If a lifting rope goes slack, a lever must turn two toothed cams against a mast and stop a falling carriage. You design the shaft that joins lever and cams.

Count from the lever's free face. The lever is 6 mm thick (0 to 6) with a 16.3 bore. Two frame plates carry the shaft in 16.3 holes, at 7 to 11 and 87 to 91. The cams are 12 thick, centred at 30 and 68, with 16.1 bores and a 5 mm cross hole each; both must point the same way. That hole stands nearly upright when the cams bite.

One side carries 1.5 kN at rest. The cams wedge at 9 degrees, so they push the shaft away from the mast with 9.5 kN, shared equally, and a real fall adds shock. Wet mortar and sand are about. 600 a year.

The bending decides the steel. Each cam puts 4.75 kN on the shaft, 21 mm from the middle of the nearer plate: 100 N m. A 16 mm shaft with a 5 mm hole along its neutral axis has about 380 mm3, so it sees about 262 MPa at rest. Mild steel would bend before any shock is counted. I take 42CrMo4, quenched and tempered: it yields at 750 MPa or more, 2.9 times the stress at rest, and that margin is there for the shock. Soft-annealed bar of the same grade will not do.

It starts as 16 mm bright bar, and only the ends are turned. The lever is welded on at one end, with preheat because this steel hardens beside a weld. At the other a 12 mm groove at 91.2 takes a retaining clip just outside the far plate, and the shaft ends 4 mm beyond the groove's near side, with a 1 mm chamfer to lead it through plates and cams.

Two parallel 5 mm holes at 30 and 68 take spring pins through the cams. Shaft and lever are plated together, then baked at about 200 °C within four hours, because hydrogen from the plating bath can crack steel this strong, and the hard zone beside the weld first.

CAD program (CadQuery, mm):

```python
"""Catch shaft."""

import cadquery as cq

BREAK = 0.5
CLIPS = {10: (8, 16, 1), 16: (12, 23, 1.3)}  # DIN 6799 by its pin: groove, outside, thickness
CLIP_PLAY = 0.05
PLATE_T = 4
MAST_Y = 300
GUIDE_IN = 258
GUIDE_GAP = 76
GUIDE_W = GUIDE_GAP + 2 * PLATE_T
PIN_D = 16
PIN_TAIL = 4
PIN_CHAMFER = 1
CAM_Y = 19
CAM_PIN_D = 5
LEVER_T = 6
LEVER_Y = GUIDE_IN - 1 - LEVER_T


def turned(points):
    """The solid that a half section (r, z) makes about z."""
    return cq.Workplane("XZ").polyline(points).close().revolve(360, (0, 0), (0, 1))


def clip_end(z, d=PIN_D):
    """The half section of a pin's end, from its clip's groove at z outward."""
    r, g, far, end = d / 2, CLIPS[d][0] / 2, z + CLIPS[d][2] + CLIP_PLAY, z + PIN_TAIL
    return [(r, z), (g, z), (g, far), (r, far), (r, end - PIN_CHAMFER), (r - PIN_CHAMFER, end), (0, end)]


CAM_PIN_ZS = [MAST_Y + a * CAM_Y - LEVER_Y for a in (-1, 1)]
CATCH_GROOVE_Z = GUIDE_IN + GUIDE_W - LEVER_Y + 0.2

shaft = turned([(0, 0), (PIN_D / 2 - BREAK, 0), (PIN_D / 2, BREAK), *clip_end(CATCH_GROOVE_Z)])
cam_pin_holes = (
    cq.Workplane("XZ")
    .pushPoints([(0, z) for z in CAM_PIN_ZS])
    .circle(CAM_PIN_D / 2)
    .extrude(PIN_D, both=True)
)

result = shaft.cut(cam_pin_holes)
```
